This is the front housing of the keypad that sets the blow time in an air shower. It sits on the chamber wall, 1,845 mm above the floor, where people press its keys, and is wiped weekly with 70% alcohol.

Take the centre of its front face as datum.

- The wall behind has a 296 x 166 mm window and four 4.5 mm holes at (±158, ±78), reached from behind.
- A circuit board of 280 x 150 mm has 3.2 mm holes at x = ±45 and ±135, y = ±70. Its front must lie 16 mm behind the console's outer face, and it may reach through the wall's window.
- A clear foil and window, 240 x 130 mm together, are bonded behind the face. Users need a free area of 220 x 110 mm in the middle.

Keys take 2.6 N each. Sealant will close the joint with the wall. We build 200 a year.

Hands and alcohol reach this face, so it is stainless 304, which needs no paint that could wear or chip. It is laser-cut from 1.0 mm sheet, folded, brushed and passivated.

The shape is a shallow pan, 340 x 180 mm with 12 mm sides. It overlaps the wall's window by 22 mm at each end and 7 mm above and below. The board sits 16 mm behind the face, so it reaches through the wall, and the console stands out by only 12 mm. The corners are left open for the folds, over the full 12 mm of the sides, and are closed by the sealant, which goes round the foot and up all four corners.

The 220 x 110 mm opening leaves a 10 mm lap all round for bonding the foil. Eight 4.2 mm holes take M3 clinch standoffs for the board, and four 5.4 mm holes take wide-bodied M3 ones, 12 mm long, for the wall. All screws therefore go in from behind, and no screw heads stand on the front. The standoffs must be of hardened stainless steel, as common ones don't clinch into 304, and blind, so that no threads open on the wiped face.

The wall's 4.5 mm holes would pass M4 screws, but M4 standoffs need sheet of about 1.3 mm to hold, and this is 1.0 mm. M3 screws with washers therefore go through those holes. The wide bodies, 6.4 mm across flats, bear on the wall round them; slim M3 ones, at 4.8 mm, would have only 0.15 mm a side.

The model, in CadQuery:

```python
"""Console."""

import cadquery as cq

SHEET = 1.0
STANDOFF, WIDE_STANDOFF = 4.2, 5.4  # holes for self-clinching M3 standoffs, slim and wide-bodied


def grown(size, by):
    return size[0] + 2 * by, size[1] + 2 * by


CONSOLE = (340, 180)
CONSOLE_DEEP = 12
DISPLAY = (220, 110)
CONSOLE_SCREWS = grown(CONSOLE, -12)
BOARD = (280, 150)
BOARD_SCREWS = grown(BOARD, -5)


def channel(plane, wide, high, t, r, length):
    """A folded strip, open at the top; r: inside radius."""
    flat = wide / 2 - r - t
    return (
        cq.Workplane(plane)
        .moveTo(-wide / 2, high)
        .vLineTo(r + t)
        .tangentArcPoint((r + t, -r - t))
        .hLineTo(flat)
        .tangentArcPoint((r + t, r + t))
        .vLineTo(high)
        .hLine(-t)
        .vLineTo(r + t)
        .tangentArcPoint((-r, -r))
        .hLineTo(-flat)
        .tangentArcPoint((-r, r))
        .vLineTo(high)
        .close()
        .extrude(length / 2, both=True)
    )


def tray(size, high, t, r):
    """A pan on z = 0 with four flanges and relieved corners."""
    floor = grown(size, -r - t)
    return channel("XZ", size[0], high, t, r, floor[1]).union(
        channel("YZ", size[1], high, t, r, floor[0])
    )


opening = cq.Sketch().rect(*DISPLAY).vertices().fillet(3)

console = (
    tray(CONSOLE, CONSOLE_DEEP, SHEET, SHEET)
    .copyWorkplane(cq.Workplane("XY"))
    .placeSketch(opening)
    .cutThruAll()
    .copyWorkplane(cq.Workplane("XY"))
    .rarray(BOARD_SCREWS[0] / 3, BOARD_SCREWS[1], 4, 2)
    .circle(STANDOFF / 2)
    .cutThruAll()
    .copyWorkplane(cq.Workplane("XY"))
    .rarray(*CONSOLE_SCREWS, 2, 2)
    .circle(WIDE_STANDOFF / 2)
    .cutThruAll()
)

result = console
```
